This shaft takes the belt's drive into the reducer that bends a robot's wrist. Positions run along the shaft from the reducer's input face, positive into the reducer, in mm.
- Belt pulley: 8 bore, −14 to −5.5, 2 mm key.
- Hardened seal sleeve: 8 bore, −5.5 to −1.
- Ball bearing: 10 bore, −1 to 4.
- Reducer's wave generator: 6 bore, 5 to 18.5, 2 mm key.
- Ball bearing: 5 bore, 18.5 to 22.5.
- Peak torque 0.48 N m at up to 5000 rpm; belt pull about 50 N.
- Grease inside the seal, wax dust outside.
- The pulley must come off for a belt or seal change.
- Yearly need: 450.

The neighbours fix the diameters; what is left is how each one is held. I turn the shaft from C45, 36 mm long, stepping down both ways from a 12.5 mm collar. The collar is only 1 mm wide, and gives the large bearing a shoulder on one side and the wave generator on the other.

The pulley end stops 0.5 mm short of the pulley's outer face. A screw and washer in an M3 thread, 6 mm deep, then press pulley and sleeve together against the bearing. With that one screw out the pulley comes off, and the sleeve follows once the key is lifted out.

The 10 mm seat ends at −0.8, which is 0.2 mm inside the bearing, so that the sleeve clamps the bearing and doesn't stop on the shaft. Bearings of this size may be up to 0.12 mm narrower than their nominal 5 mm, and a seat that ended flush at −1 would leave such a bearing loose by that much. The narrowest one still stands 0.08 mm proud of the seat, whose length of 4.8 mm is therefore turned to ±0.05 mm.

Both keyseats are 1.2 mm deep. The worst section is the 6 mm seat, where about 4.8 mm is left: 16 × 480 / (π × 4.8³) = 22 MPa of shear at peak torque. The belt's 50 N pulls 11.25 mm outside the large bearing's middle, and the bearings are 19 mm apart, so at the keyseat's near end it bends the shaft with 50 × 11.25 × 13.5 / 19 = 400 N mm, or 32 × 400 / (π × 4.8³) = 37 MPa. Together that is √(37² + 3 × 22²) = 53 MPa, which plain C45 carries without hardening, even doubled for the keyseat's corners. The seal runs on its own sleeve, so the shaft needs no hard surface.

The model, in CadQuery:

```python
"""Bend shaft."""

from math import radians, tan
import cadquery as cq

EDGE = 0.3
DRILL_POINT = 140
PITCH = {3: 0.5}
TAP_DRILL = {3: 2.5}
GEAR_17_LENGTH = 26.5
GEAR_17_CAM = (5, 18.5)
GEAR_17_BORE = 6
MOTOR_50_SHOULDER = 6.5
MOTOR_50_SHAFT = 8
MOTOR_50_END = 14.5
KEYSEAT = {2: 1.2}  # DIN 6885: depth in the shaft
KEY_LENGTH = {2: 6}
FORK_OUT = 44
BEND_FACE = 18.5
BEND_INPUT = BEND_FACE + GEAR_17_LENGTH


def spun(points):
    """An outline of (radius, z) revolved about Z."""
    return cq.Workplane("XZ").polyline(points).close().revolve(360, (0, 0), (0, 1))


def contour(start, steps):
    """The (radius, z) line of turned steps, with every outer corner chamfered."""
    points = []
    for k, (d, end) in enumerate(steps):
        r = d / 2
        before, after = (min(EDGE, round((d - steps[j][0]) / 4, 1)) if 0 <= j < len(steps) else EDGE for j in (k - 1, k + 1))
        points += [(r - before, start), (r, start + before)] if before > 0 else [(r, start)]
        points += [(r, end - after), (r - after, end)] if after > 0 else [(r, end)]
        start = end
    return points


def turned(start, outside):
    """Steps of (diameter, up to z), turned from the solid."""
    return spun([(0, start), *contour(start, outside), (0, outside[-1][1])])


def tapped(d, depth, z):
    """The tapped hole that goes up from z, with its deeper tap drill."""
    drill = TAP_DRILL[d] / 2
    deep = depth + 3 * PITCH[d]
    point = drill / tan(radians(DRILL_POINT / 2))
    return spun([(0, z - 1), (d / 2, z - 1), (d / 2, z + depth), (drill, z + depth), (drill, z + deep), (0, z + deep + point)])


CAP_17_LIP = -1


def keyseat(key, d, z):
    floor = d / 2 - KEYSEAT[key]
    return cq.Workplane("YZ", origin=(floor, 0, z)).slot2D(KEY_LENGTH[key], key, 90).extrude(KEYSEAT[key] + 1)


PULLEY_Y = FORK_OUT + MOTOR_50_SHOULDER
CAM_KEY_17 = 10
PULLEY_KEY_SMALL = 4
BEND_PULLEY_Z = BEND_INPUT - PULLEY_Y
SEAT_SMALL = MOTOR_50_END - MOTOR_50_SHOULDER
CAM_END_17 = [(10, 4), (12.5, GEAR_17_CAM[0]), (GEAR_17_BORE - 0.02, GEAR_17_CAM[1]), (5, GEAR_17_CAM[1] + 4)]
SEAT_SHORT = 0.2  # the large bearing stands proud of its seat, even if it is 0.12 narrow, so that the sleeve clamps it
BEND_START = BEND_PULLEY_Z - SEAT_SMALL
BEND_SHAFT = [(MOTOR_50_SHAFT - 0.02, CAP_17_LIP + SEAT_SHORT), *CAM_END_17]

result = (
    turned(BEND_START, BEND_SHAFT)
    .cut(keyseat(2, 6, CAM_KEY_17))
    .cut(keyseat(2, 8, BEND_PULLEY_Z - PULLEY_KEY_SMALL))
    .cut(tapped(3, 6, BEND_START))  # end screw
)
```
